A quadcopter's arm is held at its inner end between two body plates, by one of these above it and one below. That makes 800 a year.

Distances run outward from the aircraft's centre along the arm. The plates' facing sides are 28 mm apart, with the arm's axis midway, and their corners end at 89 mm. M3 through-bolts stand at 70 and 85 mm, 10.5 mm to each side. For locating, each plate has a 3.4 mm hole and a 4 x 3.4 mm slot at 73 mm, 5.5 mm to either side; the plate is 1.5 mm thick.

The arm is a 16 mm tube that starts at 68.5 mm. It has slots 4 mm wide and 16 mm long, top and bottom, centred at 79 mm. A plug measuring 11 mm over its corners must pass through on its leads.

A bad landing bends the joint with 16.4 N m and twists the tube with 6.4 N m. The twist must hold even if the bolts relax.

Upper and lower pieces can be identical if everything is symmetrical about the arm, so one shape covers all 800. It is sintered in PA12.

Each piece is 13.8 mm high, which leaves 0.4 mm between the pair for the bolts to close on the tube. A collar carries the bore 7 mm past the plates, so 27.5 mm of tube is held. Bending then presses on the bore with about 6 x 16,400 / (16 x 27.5²) = 8 MPa at its ends.

Friction isn't trusted with the twist. A key, 4.04 mm wide for a light press, enters the tube's slot. Two keys share 6.4 N m at 430 N each, on 11.7 mm of straight flank and 1 mm of wall: 37 MPa, against about 45. The keys stop 6.2 mm from the axis and the inner passage is 13 mm, so the plug gets through.

Two chamfered pegs, 3.2 mm across and 1.2 mm long, set the piece on its plate. Pockets between the bolts save about a gram.

CAD program (OpenSCAD, mm):

```openscad
// Root clamp. Half of the block that holds an arm between the plates; the other half is the same piece turned over.
//
// x counts outward from the plates' corners, 89 mm from the aircraft's centre, and z upward from the arm's axis.

$fn = 96;

CLEAR_M3 = 3.4;
CLAMP_GAP = 0.4;  // left between the halves of a tube clamp when they grip
PLATE_GAP = 28;
ARM_D = 16;
ARM_FROM = 68.5;
END_PLAY = 0.5;
ROOT_R = 89;
ROOT_L = 23;
ROOT_W = 27;
ROOT_EDGE = 1.5;
ROOT_BOLT_X = [-19, -4];
ROOT_BOLT_Y = 10.5;
ROOT_WAIST_L = 7;
ROOT_WAIST_Y = 7.5;
ROOT_LIP = 2.5;
COLLAR_D = 20.5;
COLLAR_L = 7;
// a key on each clamp half enters a slot in the tube's wall, takes the arm's twist and leaves the bore free
KEY_W = 4;
KEY_PRESS = 0.04;
KEY_TIP = 6.2;
ROOT_KEY = [-10, 16];
PILOT_D = 3.2;
PILOT_H = 1.2;
ROOT_PILOT = [-16, 5.5];
WIRE_WAY_D = 13;
LEAD_IN = 0.5;
PRINT_PLAY = 0.3;
FAR = 100;
eps = 0.01;

module rounded_rectangle(l, w, r) {
    offset(r = r) square([l - 2 * r, w - 2 * r], center = true);
}

// A boss or bore along the arm's axis, from x0 to x1.
module rod_x(d, x0, x1) {
    translate([x0, 0, 0]) rotate([90, 0, 90]) cylinder(d = d, h = x1 - x0);
}

// Chamfers the mouth of a bore at x; way points out of it.
module lead_in(d, x, way) {
    translate([x, 0, 0])
        rotate([90, 0, way > 0 ? 90 : -90])
            translate([0, 0, -2 * LEAD_IN])
                cylinder(r1 = d / 2 - LEAD_IN, r2 = d / 2 + LEAD_IN + eps, h = 2 * LEAD_IN + eps);
}

// A chamfered peg.
module pilot() {
    hull() {
        translate([0, 0, -eps]) cylinder(d = PILOT_D, h = PILOT_H - LEAD_IN + eps);
        cylinder(d = PILOT_D - 2 * LEAD_IN, h = PILOT_H);
    }
}

// The key in the trough of a clamp's upper half.
module arm_key(x, length) {
    w = KEY_W + KEY_PRESS;
    h = ARM_D / 2 + LEAD_IN - KEY_TIP;
    hull()
        for (s = [1, -1])
            translate([x + s * (length - PRINT_PLAY - w) / 2, 0, KEY_TIP]) {
                cylinder(d = w - 2 * LEAD_IN, h = h);
                translate([0, 0, LEAD_IN]) cylinder(d = w, h = h - LEAD_IN);
            }
}

module body() {
    difference() {
        translate([-ROOT_L / 2, 0, 0])
            linear_extrude(PLATE_GAP / 2)
                rounded_rectangle(ROOT_L, ROOT_W, ROOT_EDGE);
        for (s = [1, -1])
            translate([-ROOT_L / 2, s * (ROOT_WAIST_Y + ROOT_WAIST_L / 2), ROOT_LIP])
                linear_extrude(PLATE_GAP)
                    rounded_rectangle(ROOT_WAIST_L, ROOT_WAIST_L, 1);
    }
    rod_x(COLLAR_D, -ROOT_L, COLLAR_L);
    translate([-1, -COLLAR_D / 2 - 1, 0])
        cube([COLLAR_L, COLLAR_D + 2, ROOT_LIP]);
}

difference() {
    body();
    translate([-FAR, -FAR, -FAR]) cube([2 * FAR, 2 * FAR, FAR + CLAMP_GAP / 2]);
    rod_x(ARM_D, ARM_FROM - END_PLAY - ROOT_R, COLLAR_L + eps);
    rod_x(WIRE_WAY_D, -ROOT_L - eps, 0);
    lead_in(ARM_D, COLLAR_L, 1);
    lead_in(WIRE_WAY_D, -ROOT_L, -1);
    for (x = ROOT_BOLT_X, s = [1, -1])
        translate([x, s * ROOT_BOLT_Y, 0]) cylinder(d = CLEAR_M3, h = PLATE_GAP);
}

arm_key(ROOT_KEY[0], ROOT_KEY[1]);

for (s = [1, -1])
    translate([ROOT_PILOT[0], s * ROOT_PILOT[1], PLATE_GAP / 2]) pilot();
```
